Each large joint of a robot arm has its electronics at the back, under a cover. Service people take it off often, and it is the first thing to hit a fixture. We need 1,500 a year.

The datum is where the joint's axis crosses that of its side port; heights run along the joint's axis.
- The housing's rim lies in a plane that crosses the axis at 31 mm and rises 23° toward the port. It is about 119 mm wide and 125 long in plan, and the cover continues its curved skin.
- A foam gasket, 1.5 mm thick, goes between them and must end up 1 mm thick.
- Four M3 tapped holes stand parallel to the axis: two 30 mm behind it and 43 to each side, two 30 mm ahead and 41 to each side. Each has a level seat, 6.5 mm across and 2 mm below the rim plane.
- Wires over the middle reach a height of 65 mm.
- Coolant splashes, 5 to 40 °C.

Knocks and a doubly curved skin point to a moulded plastic shell, and 1,500 a year carries a simple mould. PC-ABS is tough enough at a 2.5 mm wall. The dome rises to about 78 mm, clear of the wires.

The gasket must not depend on how hard someone tightens the screws. So four 6 mm feet reach down to the level seats and act as stops. Each screw clamps 6.5 mm of solid plastic, and the foam is squeezed by a third as long as that plastic holds. A 5.7 mm button head bears on about 16 mm² of it. At 0.15 N m a screw pulls with some 250 N, or 15 MPa there; at about 0.5 N m the PC-ABS yields, and an M3 screw in metal often gets twice that. So the screws take 0.15 N m, set on a torque driver.

The heads sit in 6.3 mm recesses, where they can't catch. All recesses run along the joint's axis, the way the mould opens. On the steep side of the dome they break out as teardrops, whose lips get a 0.3 mm radius.

The skin meets the tilted rim at a slant, which would leave a feather edge in places. An upright land of 0.6 mm round the rim prevents that.

The part in CadQuery (millimetres):

```python
"""Large cap."""

import math
import cadquery as cq

GASKET_SQUEEZED = 1
CAP_SCREW = 3
CAP_RECESS = 6.3
CAP_BOSS = 9.5
CAP_SEAT = 4.5
CAP_FOOT = 6
CAP_SPOT_DEPTH = 2
CAP_LAND, CAP_LIP = 0.6, 0.3  # the upright land round the rim, and the radius on the lips of the teardrops, so that neither ends in a feather edge
CLEARANCE = {2: 2.4, 2.5: 2.9, 3: 3.4, 4: 4.5}


class Large:
    """Axes 1 to 3."""
    radius, cap_wall = 58, 2.5
    # The skin bends round the throat. Each row: throat (x, z), crown (x, z), where it is widest between them, half width, fullness.
    rows = (((58, -86), (-58, -86), 0.5, 58, 2), ((58.1, -76), (-58.9, -50), 0.5, 58.5, 2), ((58.4, -68), (-60, -8), 0.495, 59.3, 2),
            ((59, -64), (-58.6, 27), 0.49, 59.6, 2.05), ((60, -61.6), (-44, 61), 0.5, 59.6, 2.15), ((61.2, -60), (-12, 78), 0.5, 59.4, 2.15),
            ((62.8, -58.9), (24, 73.5), 0.47, 59, 2.05), ((64.8, -58.2), (49, 63), 0.485, 58.4, 2), ((67, -58), (67, 58), 0.5, 58, 2))
    seam_height, seam_slope = 31, 23
    cap_screws = ((-30, 43), (30, 41))


def round_body(corners):
    return cq.Workplane("XZ").polyline(corners).close().revolve(360, (0, 0), (0, 1))


def polar(radius, angle):
    return radius * math.cos(math.radians(angle)), radius * math.sin(math.radians(angle))


def outline(way, throat, crown, share, half, fullness):
    """One side of a section of a bend: an ellipse from the throat to the widest line, a fuller curve from there to the crown."""
    inner, outer = cq.Vector(throat[0], 0, throat[1]), cq.Vector(crown[0], 0, crown[1])
    widest, steps, points = inner + (outer - inner) * share, 12, []
    for k in range(steps + 1):
        c, s = polar(1, 180 * k / steps)
        tip, power = (inner, 2) if c > 0 else (outer, fullness)
        points.append(widest + (cq.Vector(0, way * half * s, 0) + (tip - widest) * abs(c)) * (abs(c) ** power + abs(s) ** power) ** (-1 / power))
    start = cq.Vector(0, way * half * math.pi / steps, 0)
    return cq.Edge.makeSpline(points, tangents=[start, start * -1], parameters=list(range(steps + 1)), scale=False)


def even(rows, count):
    """Rows at even steps, on curves that pass through the given ones and never overshoot them."""
    flat = [(*r[0], *r[1], *r[2:]) for r in rows]
    steps = [(math.dist(a[:2], b[:2]) + math.dist(a[2:4], b[2:4])) / 2 for a, b in zip(flat, flat[1:])]
    rates = [[(v - u) / h for u, v in zip(a, b)] for a, b, h in zip(flat, flat[1:], steps)]
    slopes = [rates[0], *([2 * p * q / (p + q) if p * q > 0 else 0 for p, q in zip(a, b)] for a, b in zip(rates, rates[1:])), rates[-1]]
    out = []
    for i in range(count):
        s, k = i * sum(steps) / (count - 1), 0
        while k < len(steps) - 1 and s > steps[k]:
            s, k = s - steps[k], k + 1
        t, h = s / steps[k], steps[k]
        r = [(1 + 2 * t) * (1 - t) ** 2 * a + t * (1 - t) ** 2 * h * p + t * t * (3 - 2 * t) * b + t * t * (t - 1) * h * q
             for a, b, p, q in zip(flat[k], flat[k + 1], slopes[k], slopes[k + 1])]
        out.append((r[:2], r[2:4], *r[4:]))
    return out


def inset(rows, wall):
    """The rows of the room that lies one wall inside."""
    def moved(k, side):
        (x0, z0), (x1, z1) = rows[max(k - 1, 0)][side], rows[min(k + 1, len(rows) - 1)][side]
        share = (2 * side - 1) * wall / math.hypot(x1 - x0, z1 - z0)
        return rows[k][side][0] + (z1 - z0) * share, rows[k][side][1] - (x1 - x0) * share
    return [(moved(k, 0), moved(k, 1), row[2], row[3] - wall, row[4]) for k, row in enumerate(rows)]


def lofted(rows):
    """Left and right are lofted apart, so that the sections can't twist in the bend."""
    sides = [[outline(way, *row) for row in rows] for way in (1, -1)]
    lofts = [cq.Solid.makeLoft([cq.Wire.assembleEdges([edge]) for edge in side]) for side in sides]
    flanks = [face for loft in lofts for face in loft.Faces() if face.geomType() == "BSPLINE"]
    ends = [cq.Face.makeFromWires(cq.Wire.assembleEdges([side[k] for side in sides])) for k in (0, -1)]
    return cq.Solid.makeSolid(cq.Shell.makeShell([*flanks, *ends])).fix()


def skin(j, wall=0):
    """Housing and cap as one body, about the point where the joint's axis (z) meets that of the side port (x)."""
    rows = even(j.rows, 20)
    return cq.Workplane(obj=lofted(inset(rows, wall) if wall else rows))


def above_seam(j, lift=0):
    c, s = polar(1, j.seam_slope)
    seam = cq.Plane(origin=(0, 0, j.seam_height), xDir=(c, 0, s), normal=(-s, 0, c))
    return cq.Workplane(seam).workplane(offset=lift).rect(4 * j.radius, 4 * j.radius).extrude(2 * j.radius)


def cap_screw_places(j, lift=0):
    return [(x, way * y, j.seam_height + x * math.tan(math.radians(j.seam_slope)) + lift) for x, y in j.cap_screws for way in (1, -1)]


def cap_room(j):
    boss = round_body([(0, -8), (CAP_BOSS / 2 - 0.1, -8), (CAP_BOSS / 2 + 0.7, 60), (0, 60)])
    bosses = cq.Workplane().pushPoints(cap_screw_places(j)).eachpoint(boss)
    return skin(j, j.cap_wall).intersect(above_seam(j, -1)).cut(bosses)


def cap_feet(j):
    """They stand in level seats of the housing, so that the screws clamp solid plastic and the gasket's squeeze is fixed."""
    foot = round_body([(0, 0), (CAP_FOOT / 2 - 0.3, 0), (CAP_FOOT / 2 + 0.005, 0.3), (CAP_FOOT / 2 + 0.1, 6), (0, 6)])
    return cq.Workplane().pushPoints(cap_screw_places(j, -CAP_SPOT_DEPTH)).eachpoint(foot)


def cap_recesses(j):
    """Screw recesses along the joint's axis; where the dome is steep they open as teardrops."""
    hole, end = CLEARANCE[CAP_SCREW] / 2, -CAP_SEAT - CAP_SPOT_DEPTH
    recess = round_body([(0, end), (hole - 0.06, end), (hole, 0), (CAP_RECESS / 2, 0), (CAP_RECESS / 2 + 0.5, 50), (0, 50)])
    return cq.Workplane().pushPoints(cap_screw_places(j, CAP_SEAT)).eachpoint(recess)


def make_cap(j):
    dome = skin(j).intersect(above_seam(j, GASKET_SQUEEZED + CAP_LAND))
    land = cq.Solid.extrudeLinear(dome.faces("%PLANE").val(), cq.Vector(0, 0, -CAP_LAND / math.cos(math.radians(j.seam_slope))))
    cap = dome.union(cq.Workplane(obj=land)).cut(cap_room(j)).union(cap_feet(j)).cut(cap_recesses(j))

    # lips of the two teardrops, above their screw seats
    reach = CAP_RECESS / 2 + 0.8
    left, right = [
        cq.selectors.BoxSelector((x - reach, y - reach, z + 1), (x + reach, y + reach, 100), boundingbox=True)
        for x, y, z in cap_screw_places(j, CAP_SEAT) if x < 0
    ]
    return cap.edges(left + right).fillet(CAP_LIP)


result = make_cap(Large)
```
